- Holds a bearing's outer ring in its housing so that the shaft can't move endways.
- Datum: the bearing's outer face, z = 0, on the shaft's axis.
- The ring is 130 mm outside; its flat face runs from 112 to 128 mm diameter. It stands 0.3 mm proud of the housing, a round hub of 170 mm.
- The hub has four M10 tapped holes, 18 mm deep, on a 150 mm circle at 45° to the line between the shafts.
- A second shaft, with the same bearing and plate, lies 152 mm away.
- A 160 mm gear turns with its face at z = 18. Its spacer passes through the middle: 76 mm diameter to z = 10, then 104 mm.
- Thrust 1.1 kN either way, in oil splash.
- Two per blower, 600 a year.

A flat ring does this job, so it is laser cut from plate and deburred, with no machining. The bore is 116 mm and laps the bearing ring by 6 mm all round. The outside matches the hub at 170 mm.

Two such rings would overlap at 152 mm centres. Each therefore has a flat 75.5 mm from its axis, which leaves 1 mm between them.

The gear limits the thickness. M10 cap screws have 10 mm heads, so 8 mm is left under the gear's face. I use 6 mm and keep 2 mm clear.

Tightened to 20 N m, each screw pulls about 10 kN, far more than the thrust. It acts 11 mm outside the bearing ring's face, which tips the plate like a saucer. With nothing under its rim, the four screws would bend the 27 x 6 mm section to 40,000 x 11 / (2π x 162) = 430 MPa, and it would yield. But the rim meets the hub after 0.3 mm, so the 0.3 mm must not grow. Over the 21 mm from the ring's face to the rim that is a tilt of 0.0143, which gives 206,000 x 0.0143 x 3 / 58, or roughly 150 MPa, at the bore. S355 steel takes that with room for the higher stress close to the screws. The screw holes are 11 mm.

The part in FreeCAD (millimetres):

```python
"""Clamp plate."""

import math

import FreeCAD as App
import Part
from FreeCAD import Vector

CENTRES = 152
HALF = CENTRES / 2
CLEAR = {6: 6.6, 10: 11, 12: 13.5}
CLAMP_D = 170
CLAMP_BORE = 116
CLAMP_T = 6
CLAMP_PCD = 150
CLAMP_SCREWS = [(CLAMP_PCD / 2 * math.cos(a), CLAMP_PCD / 2 * math.sin(a)) for a in (math.radians(45 + 90 * k) for k in range(4))]


def ring(bore, outside, length):
    return Part.makeCylinder(outside / 2, length).cut(Part.makeCylinder(bore / 2, length))


plate = ring(CLAMP_BORE, CLAMP_D, CLAMP_T)

# the flat clears its neighbour
plate = plate.cut(
    Part.makeBox(CLAMP_D, 2 * CLAMP_D, 4 * CLAMP_T, Vector(HALF - 0.5, -CLAMP_D, -2 * CLAMP_T))
)

for x, y in CLAMP_SCREWS:
    plate = plate.cut(Part.makeCylinder(CLEAR[10] / 2, CLAMP_T, Vector(x, y, 0)))

result = plate
Part.show(result)
```
